In a talking robot's head, a round board of 58 mm with six microphones, evenly spaced on a 24 mm radius, sits between a metal bracket below and the head's shell above. Two of these pads are used, one on each side of the board. The lower one has to hold the board on the bracket and keep rattle away from it; a plug passes a 12 mm hole in the bracket's middle. The upper one must seal each microphone to its own duct in the shell, 6 mm across outside with a 2 mm sound hole, so that no sound leaks in from inside the head. The ducts end 2 mm above the board, give or take the shell's tolerance. That makes 400 pads a year.

Both jobs want something soft that sticks, so one pad serves both places. I use closed-cell foam, 3 mm thick, adhesive on both sides and cut flat by laser, with no tool to pay for. Open cells would let sound from inside the head through to the microphones.

Above the board the 3 mm are squeezed to about 2. That third takes up the shell's tolerance and still closes the joint. The lower pad is pressed over its whole area and the upper one only at the six duct ends, so most of the squeeze happens where it seals.

Each sound hole is 3 mm, wider than the 2 mm duct, so a pad stuck on half a millimetre off doesn't cover it. A sealing ring 1.5 mm wide remains under each duct's end. The outline is a hexagon with rounded corners that keeps 4.5 mm round each hole's centre, 1.5 mm more than the duct. It stays just inside the board's edge. A 12 mm hole in the middle passes the plug.

CAD program (build123d, mm):

```python
"""Microphone gasket. Sticky on both sides. One carries the array; the other seals each microphone to its duct, squeezed by a third."""

import math
from build123d import *

MIC_R = 24
MIC_PORT = 2
MIC_DUCT = 6
MIC_FOAM = 3
MAX = Align.MAX
MID = Align.CENTER
DOWN = (MID, MID, MAX)


def sin(a): return math.sin(math.radians(a))


def cos(a): return math.cos(math.radians(a))


def holes(where, points, diameter, depth):
    with Locations(where):
        with Locations(*points):
            Cylinder(diameter / 2, depth, align=DOWN, mode=Mode.SUBTRACT)


def level(z): return Pos(0, 0, z)


def microphones(): return [(MIC_R * cos(a), MIC_R * sin(a)) for a in range(0, 360, 60)]


with BuildPart() as gasket:
    with BuildSketch():
        Polygon(*microphones(), align=None)
        offset(amount=MIC_DUCT / 2 + 1.5)
    extrude(amount=MIC_FOAM)
    holes(level(MIC_FOAM), microphones(), MIC_PORT + 1, MIC_FOAM)
    holes(level(MIC_FOAM), [(0, 0)], 12, MIC_FOAM)

result = gasket.part
```
